Bottom deck of a six-rotor spray drone, 100 a year. Datum: deck centre, x forward, mm.

- Six arm clamps, 54 long x 48 wide, centred 180 out at 30°, 90° and so on. M3 bolts at -20, 0, 20 along each arm and ±20 across.
- Four leg sockets at (±108, ±178), M4 threads at ±19.5 in x and ±18 in y from there.
- Tank hung on M6 at (±82, ±76).
- M3 posts at (±72, ±155), (±60, ±91), and on radius 72 at 60°, 120°, 240°, 300°.
- Six upright walls, 1.5 thick, centred 191.5 out at 0°, 60° and so on; each has two 20 mm tabs, 55 either side of its middle.
- Cable grommet for a 12 mm hole at (-176, 0).
- A filler cap rises past the front edge, its rim at x = 197.
- Loads: 38 N m per arm, 41 N m per leg in a hard landing, 11 kg tank at 2 g.
- Rain gets in above and must leave.

Arm clamps, legs, tank and posts all bolt to this plate, so it is mostly a hole pattern, and a laser cuts that without a tool. I choose 2 mm 7075 for its high yield, because the legs try to bend the sheet locally. The tank is easy: 11 kg at 2 g is about 55 N per screw.

The outline follows the neighbours. A hexagon with flats 196 mm from the centre leaves 3.6 mm outside the wall slots and stays 1 mm behind the filler cap. Its corners are cut at 212 mm, 5 mm beyond the arm clamps. Over the legs the hexagon would be too narrow, so ears carry the edge out to y = 212, 16 mm past the outer screws.

Slots are 1.8 x 20.6 mm, 0.3 over the wall's thickness, so tabs drop in by hand. Eight 6 mm drains let the water out. How far the sheet bends round the legs in a hard landing is still to be tested.

The part in CadQuery (millimetres):

```python
"""Lower plate."""

import math
import cadquery as cq


def sin(degrees):
    return math.sin(math.radians(degrees))


def cos(degrees):
    return math.cos(math.radians(degrees))


def polar(radius, degrees):
    return radius * cos(degrees), radius * sin(degrees)


def fourfold(x, y):
    return [(x, y), (-x, y), (-x, -y), (x, -y)]


CLEAR = {3: 3.4, 4: 4.5, 6: 6.6}  # clearance holes by thread
ARMS = [30 + 60 * k for k in range(6)]  # bearing of each arm
SIDES = [60 * k for k in range(6)]  # bearing of each long side
DECK_FLAT, DECK_CORNER, DECK_ROUND = 196, 212, 20  # centre to a long side, to a cut corner; edge radius
LOWER_T = 2
SHEET_T = 1.5
EAR_X, EAR_ROUND = 131, 12  # the lower plate's ears over the legs
HATCH_POSTS = fourfold(60, 91)
RIM_POSTS = fourfold(72, 155)
PANEL_AT = 191.5
TAB_AT = 55
TAB_L = 20
TAB_PLAY = 0.3
GROMMET_HOLE = 12
PUMP_GROMMET = (-176, 0)
DRAINS, DRAIN_D = fourfold(135, 45) + fourfold(35, 125), 6
CLAMP_AT = 180
CLAMP_BOLTS = [(x, y) for x in (-20, 0, 20) for y in (-20, 20)]
LEG_X = 108
LEG_TOP_Y = 178
LEG_SCREWS = fourfold(19.5, 18)
HANGERS = fourfold(82, 76)
BOARD_HOLES = [polar(72, a) for a in (60, 120, 240, 300)]


def both_sides(corners):
    """Corners on the +y side, and their mirror images."""
    return [*corners, *[(x, -y) for x, y in reversed(corners)]]


def turned(point, degrees):
    return point[0] * cos(degrees) - point[1] * sin(degrees), point[0] * sin(degrees) + point[1] * cos(degrees)


CORNER_HALF = (DECK_FLAT - DECK_CORNER * cos(30)) / sin(30)
DECK_BOLTS = [turned((CLAMP_AT + x, y), a) for a in ARMS for x, y in CLAMP_BOLTS]
LEG_TOPS = [(-LEG_X, -LEG_TOP_Y), (LEG_X, -LEG_TOP_Y), (LEG_X, LEG_TOP_Y), (-LEG_X, LEG_TOP_Y)]
LEG_BOLTS = [(x + u, y + v) for x, y in LEG_TOPS for u, v in LEG_SCREWS]

quarter = [turned((DECK_CORNER, -CORNER_HALF), 30), turned((DECK_CORNER, CORNER_HALF), 30), (EAR_X, DECK_CORNER)]
blank = (
    cq.Workplane("XY")
    .polyline(both_sides(quarter + [(-x, y) for x, y in reversed(quarter)]))
    .close()
    .extrude(LOWER_T)
)
blank = blank.edges("|Z").edges("not (>Y or <Y)").fillet(DECK_ROUND)
blank = blank.edges("|Z").edges(">Y or <Y").fillet(EAR_ROUND)

plate = (
    cq.Workplane("XY")
    .add(blank.val())
    .pushPoints(DECK_BOLTS + RIM_POSTS + HATCH_POSTS + BOARD_HOLES)
    .circle(CLEAR[3] / 2)
    .cutBlind(LOWER_T)
    .pushPoints(LEG_BOLTS)
    .circle(CLEAR[4] / 2)
    .cutBlind(LOWER_T)
    .pushPoints(DRAINS)
    .circle(DRAIN_D / 2)
    .cutBlind(LOWER_T)
    .pushPoints(HANGERS)
    .circle(CLEAR[6] / 2)
    .cutBlind(LOWER_T)
    .pushPoints([PUMP_GROMMET])
    .circle(GROMMET_HOLE / 2)
    .cutBlind(LOWER_T)
)

panel_slots = (
    cq.Workplane("XY")
    .pushPoints([(PANEL_AT, -TAB_AT), (PANEL_AT, TAB_AT)])
    .rect(SHEET_T + TAB_PLAY, TAB_L + 2 * TAB_PLAY)
    .extrude(LOWER_T)
)
for a in SIDES:
    plate = plate.cut(panel_slots.rotate((0, 0, 0), (0, 0, 1), a))

result = plate
```
